An air regulator has to hang beside the top of a lift cylinder, where its hose arrives. Please design what holds it.

Datum: the piston rod's axis and the top face of the cylinder's cap. The cap is 114 mm square, with M10 threads on an 89 mm square and a 55 mm round spigot, 26 mm high, in the middle. From the middle of the cap's +x side a valve sticks out; it is 32 mm wide and its top lies 4 mm below the cap's face.

The regulator's body is 44 mm square and 72 mm tall, with a knob underneath. It has two M5 threads in its top, 28 mm apart. It belongs on the +x side, next to the valve. Hoses may tug at it with 50 N. Indoors, 200 a year.

The regulator has threads in its top, so a flat plate on the cap can hold it from above; no bend is needed. I laser-cut it from 4 mm S235 and zinc-plate it.

Two 11 mm holes use the cap's M10 threads on the +x side. The inner edge stays 30 mm from the axis, 2.5 mm clear of the spigot.

The regulator's centre goes at x 88, y 44. Its body then hangs 9 mm from the cap and 6 mm from the valve, and the knob can be reached from below. Two 5.5 mm holes take its screws.

The plate is 92 x 127 mm with 6 mm corners. A 50 N tug straight down at the regulator bends it at the cap's edge by 50 x 31 / 339 = 5 MPa. Thinner sheet would hold too; 4 mm makes it stiffer.

CAD program (FreeCAD, mm):

```python
"""Regulator shelf."""

import FreeCAD as App
import Part
from FreeCAD import Vector

CLEAR = {4: 4.5, 5: 5.5, 6: 6.6, 8: 9, 10: 11, 12: 13, 20: 22}  # clearance holes
LIFT_CAP, LIFT_SQUARE = 114, 89
SHELF_T, SHELF_X, REGULATOR_X, REGULATOR_Y, REGULATOR_SCREWS = 4, (30, 122), 88, 44, 28


def drill(piece, d, depth, *spots):
    """Holes from (x, y) into the piece."""
    return piece.cut([Part.makeCylinder(d / 2, depth, Vector(x, y, 0)) for x, y in spots])


def block(x, y, z, corner):
    """A block between pairs of x, y and z; corner rounds its upright edges."""
    box = Part.makeBox(x[1] - x[0], y[1] - y[0], z[1] - z[0], Vector(x[0], y[0], z[0]))
    upright = [e for e in box.Edges if abs(e.CenterOfMass.z - sum(z) / 2) < 1e-6]
    return box.makeFillet(corner, upright)


def about(size, middle=0):
    return middle - size / 2, middle + size / 2


def grid(wide, deep):
    return [(x, y) for x in about(wide) for y in about(deep)]


END_HOLES = grid(LIFT_SQUARE, LIFT_SQUARE)

part = block(SHELF_X, (-LIFT_CAP / 2, REGULATOR_Y + 26), (0, SHELF_T), 6)
part = drill(part, CLEAR[10], SHELF_T, *END_HOLES[2:])
part = drill(part, CLEAR[5], SHELF_T, *[(x, REGULATOR_Y) for x in about(REGULATOR_SCREWS, REGULATOR_X)])

result = part
Part.show(result)
```
